Needed: the body of a two-finger gripper for pulling weeds, 20 a year. Heights are measured down from the tool coupling's flat face; x is the way the fingers move.

- The coupling is 72 mm across, with M3 threads at (±22, ±20.5) and a lead through its centre.
- A servo's back lies 4 mm down, with its shaft on the tool's axis. The case spans x = −11 to 35, is 28 mm deep and 34 mm tall, and has M3 threads at x = −6 and 18, ±9 mm across.
- The fingers slide on two 5 mm rods, 110 mm long, parallel to x, 57 mm down and 11 mm either side of the axis.
- The fingers' sliders end at x = ±31 when shut and must stop at ±51 when open. Each can arrive with 125 N.
- The fingers leave downward, and nothing may stand in their way below 72 mm.
- Pull on the tool: 25 N. Soil, sap and rain.

The frame is a hollow bridge: a roof on the coupling, sloping shoulders, and an end plate at each side for the rods. In sintered PA12 the roof, thin walls and rod holes come out as one piece, and wet soil doesn't corrode it.

It is 110 mm wide, the length of the rods, and 54 mm deep. The 4 mm end plates stand with their inner faces at x = ±51, so they are also the fingers' open stops. They reach 64 mm down, 7 mm past the rods' centres. A slider that arrives with 125 N acts about 23 mm below the skirt and bends a section of 54 x 4 mm: 125 × 23 / 144 = 20 MPa, under half of the nylon's strength.

The servo hangs under the 4 mm roof on countersunk screws, so the top stays flat on the coupling. The frame's own four screws go up into the coupling from inside. A 10 mm hole in the middle passes the lead. The side walls are 3 mm, with windows in the shoulders.

The model, in FreeCAD:

```python
"""Gripper frame."""

import FreeCAD as App
import Part
from FreeCAD import Vector

ROLL_SERVO = (-11, 35, 28, 34)
ROLL_SERVO_HOLES = [(x, y) for x in (-6, 18) for y in (-9, 9)]
GRIPPER_W, GRIPPER_D, GRIPPER_ROOF, GRIPPER_SHOULDER, GRIPPER_SKIRT, GRIPPER_END, GRIPPER_END_T = 110, 54, 4, (26, -18), -35, -64, 4
GRIPPER_SCREWS = [(x, y) for x in (-22, 22) for y in (-20.5, 20.5)]
ROD_D = 5
ROD_Y = 11
ROD_Z = -57
CLEARANCE = {3: 3.4, 4: 4.5, 5: 5.5, 6: 6.6, 8: 9}
SINK = 2.24  # countersunk head over its thread, ISO 10642
DOWN = Vector(0, 0, -1)
X = Vector(1, 0, 0)


def prism(points, reach, y=0):
    """A profile through (x, z) points, extruded by reach each way from y; a third number rounds that corner."""
    corners = [Vector(p[0], y - reach, p[1]) for p in points]
    shape = Part.Face(Part.makePolygon(corners + corners[:1])).extrude(Vector(0, 2 * reach, 0))
    for x, z, radius in (p for p in points if len(p) > 2):
        corner = Vector(x, y, z)
        edges = [e for e in shape.Edges if e.CenterOfMass.distanceToPoint(corner) < 0.01]
        shape = shape.makeFillet(radius, edges)
    return shape


def box_below(x, z, length, width, height):
    """A box centred on (x, 0) with its top at z."""
    return Part.makeBox(length, width, height, Vector(x - length / 2, -width / 2, z - height))


def on(z, points):
    return [Vector(x, y, z) for x, y in points]


def drill(shape, places, d, depth, way=DOWN):
    for place in places:
        shape = shape.cut(Part.makeCylinder(d / 2, depth, place, way))
    return shape


def sink(shape, places, d, depth):
    shape = drill(shape, places, CLEARANCE[d], depth)
    for place in places:
        shape = shape.cut(Part.makeCone(SINK * d / 2, d / 2, (SINK - 1) * d / 2, place, DOWN))
    return shape


half, (crest, drop), inner = GRIPPER_W / 2, GRIPPER_SHOULDER, GRIPPER_W / 2 - GRIPPER_END_T

side = [(crest, 0), (half, drop, 3), (half, GRIPPER_END, 2), (inner, GRIPPER_END), (inner, GRIPPER_SKIRT)]
frame = prism(side + [(-p[0], *p[1:]) for p in side[::-1]], GRIPPER_D / 2)
room = [(36, -GRIPPER_ROOF - 7), (inner, drop - 2), (inner, GRIPPER_END)]
frame = frame.cut(prism(room + [(-x, z) for x, z in room[::-1]], GRIPPER_D / 2 - 3))
frame = frame.cut(box_below(0, -GRIPPER_ROOF, 2 * ROLL_SERVO[1] + 2, GRIPPER_D - 6, -GRIPPER_SKIRT))
for way in (-1, 1):
    frame = frame.cut(box_below(way * 41, 0, 16, GRIPPER_D - 14, -GRIPPER_SKIRT))  # windows in the shoulders
    frame = frame.cut(prism([(-13, 0), (0, -17), (13, 0)], 4, way * GRIPPER_D / 2))  # V notch
    frame = frame.cut(prism([(way * 12, -22), (way * 24, -8), (way * 40, -22)], GRIPPER_D))
frame = frame.removeSplitter()

frame = sink(frame, on(0, ROLL_SERVO_HOLES), 3, GRIPPER_ROOF)
frame = drill(frame, on(0, GRIPPER_SCREWS), CLEARANCE[3], GRIPPER_ROOF)
frame = drill(frame, on(0, [(0, 0)]), 10, GRIPPER_ROOF)
frame = drill(frame, on(ROD_Z, [(-half, -ROD_Y), (-half, ROD_Y)]), ROD_D + 0.1, GRIPPER_W, X)

result = frame.removeSplitter()
Part.show(result)
```
